Design the piece that joins a hand lever to the brake shaft of an indexing head. Heights are from the shaft's collar, 18 mm across, on which the piece rests.
- The shaft ends in a hexagon 9.92 mm across flats and 8 mm high, with an M6 thread in its end.
- The lever is a rod 50 mm long and 11 mm thick at its foot, held by an M8 stud that enters the piece by 8 mm. A 20 mm ball knob is centred 8 mm past the rod's end.
- A pull of 150 N on the knob must give at least 9.9 N m on the shaft.
- The brake locks within 40 degrees of lever travel, but the shaft may stop at any angle when it first comes snug. The lever's place must be adjustable to within 10 degrees.
- The housing lies 6 mm below the collar's outer face. Fingers need room around the knob.
- Hands, coolant and chips touch it.
- 600 a year.

A plain hexagon socket could set the lever only every 60 degrees, up to 30 degrees from where it is wanted. This socket has 24 points, so the steps are 15 degrees and the lever ends within 7.5 degrees of its place. The socket is broached 8.3 mm deep, into a slightly deeper drilled hole that gives the chips somewhere to go.

The hub is a 28 mm ball with two flats 22 mm apart, smooth to the hand. Each flat is 17.3 mm across: one rests on the collar, the other has room for a countersunk M6 screw that holds the hub down.

The lever's seat is 12.7 mm from the ball's centre and tilted up by 20 degrees. This lifts the knob by 24 mm, for the fingers. Its reach is 70.7 × cos 20° = 66 mm, so 150 N gives 9.9 N m.

Free-cutting steel turns and broaches cleanly. Chrome protects it from coolant.

CAD program (CadQuery, mm):

```python
"""Brake hub. The origin is the ball's centre, 11 mm above the shaft's collar; z points away from the shaft."""

from math import cos, radians, sin
import cadquery as cq

CLEAR = {4: 4.5, 5: 5.5, 6: 6.6, 8: 9, 10: 11, 12: 12.5}
SINK_D = 13.6  # countersink for ISO 10642 M6


def polar(r, angle):
    a = radians(angle)
    return r * cos(a), r * sin(a)


BALL_D = 28
BALL_CUT = 11
HEX = 10
HEX_L = 8
ARM_RISE = 20
ARM_SEAT = (11.5, 12.7)
SERRATIONS = 24  # the hub is set on the shaft's hexagon in steps of 15 degrees, once the brake is snug
ARM_AT = cq.Workplane("XY").transformed(rotate=(0, 90 - ARM_RISE, 0))


def serration():
    """The corners of a socket that takes the hexagon in any of its points."""
    step = 180 / SERRATIONS
    return [polar(HEX / 2 / cos(radians(30 - k % 2 * step)), k * step) for k in range(2 * SERRATIONS)]


part = (
    cq.Workplane("XY")
    .sphere(BALL_D / 2)
    .rotate((0, 0, 0), (0, 0, 1), 180)
    .intersect(cq.Workplane("XY").box(2 * BALL_D, 2 * BALL_D, 2 * BALL_CUT))
    .faces(">Z")
    .workplane(origin=(0, 0, BALL_CUT))
    .cskHole(CLEAR[6], SINK_D, 90)
)

bottom = cq.Workplane("XY", origin=(0, 0, -BALL_CUT))
part = part.cut(bottom.circle((HEX + 0.3) / 2).extrude(HEX_L + 1))
part = part.cut(bottom.polyline(serration()).close().extrude(HEX_L + 0.3))

part = part.cut(ARM_AT.workplane(offset=ARM_SEAT[1]).circle(ARM_SEAT[0] / 2).extrude(5))
part = part.cut(ARM_AT.circle(8 / 2).extrude(ARM_SEAT[1]))

result = part
```
